A 5 mm rubber-jacketed cable comes up through the arm's turning joint into a plastic junction cup. As the arm slews, the cable twists 75 degrees each way over 400 mm. Neither twist nor pull may reach the splices above, so the jacket must be gripped against the cup's base.

Datum: the base's flat upright face, x = 0, with z = 0 at its underside. The cable's axis runs up that face in the middle, and the base has half a channel for it, 4.4 mm in diameter. At y = ±4.8 and z = 3 it has pilot holes for 2.9 x 9.5 mm tapping screws. The pocket in front is 6.2 mm high and 17.4 mm wide. Soft resin above keeps the water out. One a year.

The other half of the grip is a plain bar, 16 mm wide, 6 mm high and 4 mm thick, which fits the pocket with a little play. It is printed in nylon powder: tough enough for a screwed clamp, with no tool to pay for.

Its half channel matches the base's, 4.4 mm in diameter. Drawn shut, the two faces meet and the 5 mm jacket is squeezed by 0.6 mm. The squeeze therefore comes from the shape and not from how hard someone turns the screws. The full 6 mm height grips the jacket.

Two 3.4 mm holes let the screws pass freely and pull only in the base. Between hole and channel 0.9 mm remains, the thinnest place. Behind the channel there is 1.8 mm.

The model, in FreeCAD:

```python
"""Cable clamp. Drawn shut, it squeezes the cable's jacket."""

import FreeCAD as App
import Part
from FreeCAD import Vector

X = Vector(1, 0, 0)
CLEAR = {2: 2.4, 2.5: 2.9, 3: 3.4, 4: 4.5, 6: 6.6, 8: 8.5, 12: 12.4}
CABLE_D = 5
CABLE_CLAMP, CABLE_CLAMP_PITCH, CABLE_SQUEEZE = (4, 16, 6), 9.6, 0.6  # under the resin a clamp takes the cable's twist and pull


def spaced(count, pitch):
    return [(k - (count - 1) / 2) * pitch for k in range(count)]


def clamp_screw_places(x):
    return [Vector(x, y, CABLE_CLAMP[2] / 2) for y in spaced(2, CABLE_CLAMP_PITCH)]


thickness, width, height = CABLE_CLAMP
part = Part.makeBox(thickness, width, height, Vector(-thickness, -width / 2, 0))
part = part.cut(Part.makeCylinder((CABLE_D - CABLE_SQUEEZE) / 2, height))
for at in clamp_screw_places(0):
    part = part.cut(Part.makeCylinder(CLEAR[3] / 2, thickness, at, -X))

result = part
Part.show(result)
```
